This ring seals a conical exhaust joint and travels with the clamp. Heights count from the middle of the clamp's V, up toward the flared pipe; angles from +X.

- Below: a nose whose cone passes radius 43 at height 1.6 and rises inward at 40°.
- Above: a flare of 1.5 mm sheet, 86 mm across, on the same slope. Cones are usable from 74 mm diameter; seal up to 0.3 mm thick.
- Around: the band's upper edge, inner corner at radius 44.1, height 6.1, 1.5 mm thick, its flank falling outward at 40°. At −45° and 211° it lies 1.3 mm further out. From −119° to −49° a 0.8 mm bridge takes its place. At 55° the edge has a notch 9.5 mm wide, 1.5 deep.

The ring must hang in the band, hold it on the flare after a push below 60 N, and not turn. The band then shrinks 3 mm in radius; the ring mustn't. 750 °C; 300,000 a year.

A closed ring has no split to leak through, so the cone runs unbroken from a 77 mm bore to an 87 mm rim. A step of about 0.3 mm in it is pressed flat by the pipes and gives two lines of contact.

The ring also has to act as a spring, which calls for 301 spring strip, 0.2 mm thick, bent round 0.6 mm or more. Eighteen tabs rise from the rim and hook over the edge of band and bridge. They are thin enough to bend inward while the band shrinks. One stands in the notch at 55° and stops the ring after about 4° of turn.

Sixteen tabs have a claw, 2.2 mm wide at its root, cut from the tab's own middle. The tab bulges to 5.4 mm round it to make up for the window. All claws end at radius 42.8, about 0.2 mm above the flare's back. I estimate 40 N to snap them over, still to be tested.

The claws are cut free in the flat, then a star is blanked and pressed. The hooks are folded at assembly.

The part in CadQuery (millimetres):

```python
"""Seal ring."""

from math import atan2, copysign, cos, radians, sin, tan
import cadquery as cq

FLANGE_R = 43
WALL = 1.5
CREST_R = 52
HALF_WIDTH = 7.25
FLANK = 40  # half angle of the V
BEND_R = 1.5
NOTCH_AT = 55
NOTCH_DEPTH = 1.5
BRIDGE_WALL, BRIDGE_PLAY = 0.8, 0.05  # V lies in V and finds its own seat
FOIL, FOIL_R = 0.2, 0.8  # radius on a tab's outer face: the strip bends round four times its thickness, at the knees round three
RIM_R, RIM_TOP = 43.5, 3.4  # the seal lies so high in the band that both pipes' cones stand within the mouth of the V
CONE = [(38.5, 5.6), (40, 4.5), (41, 3.3), (RIM_R, 1.2)]
TAB_W, PLAIN_W, TAB_PITCH, BRIDGE_TAB_PITCH = 3.8, 3, 15.5, 16.5
FRAME_D, FRAME_DROP = 5.4, 1.5  # a tab bulges round its claw, so far under the claw's root
BAND_TABS = [first + k * TAB_PITCH for first, count in ((-24, 5), (150, 4)) for k in range(count)] + [74.5, 117]
STEP_TABS = [-45, 211]
BRIDGE_TABS = [-90 + k * BRIDGE_TAB_PITCH for k in (-1, 0, 1)]
PLAIN_TAB = 131
HOOK, LONG_HOOK, HOOK_GAP, HOOK_PLAY = 2.5, 5.5, 1.7, 0.05  # the hooks are folded over the edge itself
LEG_L, KNEE, BRIDGE_KNEE = 0.6, 1.4, 0.7  # a tab's upright foot, and how far its knee reaches under the flank
KEY_L, KEY_KNEE, KEY_Z = 3, 5.5, 7  # the tab that lies in the notch and keeps the ring from turning
CLAW_W, CLAW_TIP_W, CLAW_SLIT = 2.2, 1.4, 0.25
CLAW_TIP = cq.Vector(FLANGE_R - 0.2, 4.6)  # all claws end here, just behind the flare
SIN, COS = sin(radians(FLANK)), cos(radians(FLANK))
UP_FLANK, OFF_FLANK = cq.Vector(COS, -SIN), cq.Vector(SIN, COS)  # along and square to the upper flank
APEX_R = CREST_R - WALL - BEND_R + BEND_R / SIN  # where the inner flanks would meet
EDGE_Z = HALF_WIDTH - WALL * COS
EDGE_R = APEX_R - EDGE_Z * COS / SIN
STEP = (BRIDGE_WALL + BRIDGE_PLAY) / SIN  # so the bridge's V is flush with the band's
KEY_R = EDGE_R + NOTCH_DEPTH - FOIL_R / 2
LEG = [(RIM_R, RIM_TOP), (RIM_R, RIM_TOP + LEG_L)]


def sheet_section(points, radius, wall):
    """Bent sheet in section: a line with round corners, thickened to its left."""
    points = [cq.Vector(point) for point in points]
    ways = [(b - a).normalized() for a, b in zip(points, points[1:])]
    lefts = [cq.Vector(-way.y, way.x) for way in ways]

    bends = []  # centre, directions to the arc's start, middle and end, and 1 for a left turn or -1 for a right one
    for i, corner in enumerate(points[1:-1]):
        turn = atan2(ways[i].cross(ways[i + 1]).z, ways[i].dot(ways[i + 1]))
        hand = copysign(1, turn)
        centre = corner - ways[i] * (radius * tan(abs(turn) / 2)) + lefts[i] * (hand * radius)
        rays = [lefts[i] * -hand, (corner - centre).normalized(), lefts[i + 1] * -hand]
        bends.append((centre, rays, hand))

    section = cq.Workplane("XZ").moveTo(points[0].x, points[0].y)
    for centre, rays, hand in bends:
        start, middle, end = [centre + ray * radius for ray in rays]
        section = section.lineTo(start.x, start.y).threePointArc((middle.x, middle.y), (end.x, end.y))
    far, near = points[-1] + lefts[-1] * wall, points[0] + lefts[0] * wall
    section = section.lineTo(points[-1].x, points[-1].y).lineTo(far.x, far.y)
    for centre, rays, hand in reversed(bends):
        start, middle, end = [centre + ray * (radius - hand * wall) for ray in reversed(rays)]
        section = section.lineTo(start.x, start.y).threePointArc((middle.x, middle.y), (end.x, end.y))
    return section.lineTo(near.x, near.y).close()


def hook_line(out, wall, knee, hook):
    """A tab's outer face: up from the rim to a knee under the flank, round its edge and back over it."""
    over = cq.Vector(EDGE_R + out, EDGE_Z) + OFF_FLANK * (wall + HOOK_PLAY)
    under = over - OFF_FLANK * HOOK_GAP
    return [*LEG, under + UP_FLANK * knee, under - UP_FLANK * FOIL_R, over - UP_FLANK * FOIL_R, over + UP_FLANK * hook]


TABS = [
    (BAND_TABS, TAB_W, hook_line(0, WALL, KNEE, HOOK), True),
    (STEP_TABS, TAB_W, hook_line(STEP, WALL, KNEE, HOOK), True),
    (BRIDGE_TABS, TAB_W, hook_line(0, BRIDGE_WALL, BRIDGE_KNEE, HOOK), True),
    ([PLAIN_TAB], PLAIN_W, hook_line(0, WALL, KNEE, LONG_HOOK), False),
    ([NOTCH_AT], PLAIN_W, [*LEG, (KEY_R, KEY_KNEE), (KEY_R, KEY_Z), (KEY_R + KEY_L, KEY_Z)], False),
]


def claw_root(line):
    """In the middle of a hook's fold."""
    return (line[3] + line[4] - UP_FLANK * FOIL) * 0.5


def claw_outline(length, slit=0):
    root, tip = CLAW_W / 2 + slit, CLAW_TIP_W / 2 + slit
    return [(0, -root), (length + slit, -tip), (length + slit, tip), (0, root)]


def tab(width, line, clawed):
    part = cq.Workplane("XY").box(2 * CREST_R, width, 4 * HALF_WIDTH)
    if clawed:  # the frame, and the window that the claw is cut from
        root = claw_root(line)
        knee = (line[2].x, 0, 0)
        frame = (
            cq.Workplane("YZ", origin=knee)
            .center(0, root.y - FRAME_DROP)
            .circle(FRAME_D / 2)
            .extrude(-CREST_R)
        )
        window = (
            cq.Workplane("YZ", origin=knee)
            .polyline([(y, root.y - x) for x, y in claw_outline(root.y - CLAW_TIP.y, CLAW_SLIT)])
            .close()
            .extrude(-CREST_R)
        )
        part = part.union(frame).cut(window)
    strip = (
        sheet_section(line, FOIL_R, FOIL)
        .revolve(TAB_PITCH, (0, 0, 0), (0, 1, 0))
        .rotate((0, 0, 0), (0, 0, 1), -TAB_PITCH / 2)
    )
    part = part.intersect(strip)
    if clawed:  # the claw hangs inward: its slope leads the flare in, and it springs back behind it
        way = CLAW_TIP - root
        slope = cq.Plane(origin=(root.x, 0, root.y), xDir=(way.x, 0, way.y), normal=(-way.y, 0, way.x))
        claw = cq.Workplane(slope).polyline(claw_outline(way.Length)).close().extrude(FOIL / 2, both=True)
        part = part.union(claw)
    return part


ring = sheet_section([*CONE, LEG[0]], FOIL_R + FOIL, FOIL).revolve(360, (0, 0, 0), (0, 1, 0))
for angles, *kind in TABS:
    one = tab(*kind)
    for angle in angles:
        ring = ring.union(one.rotate((0, 0, 0), (0, 0, 1), angle))

result = ring
```
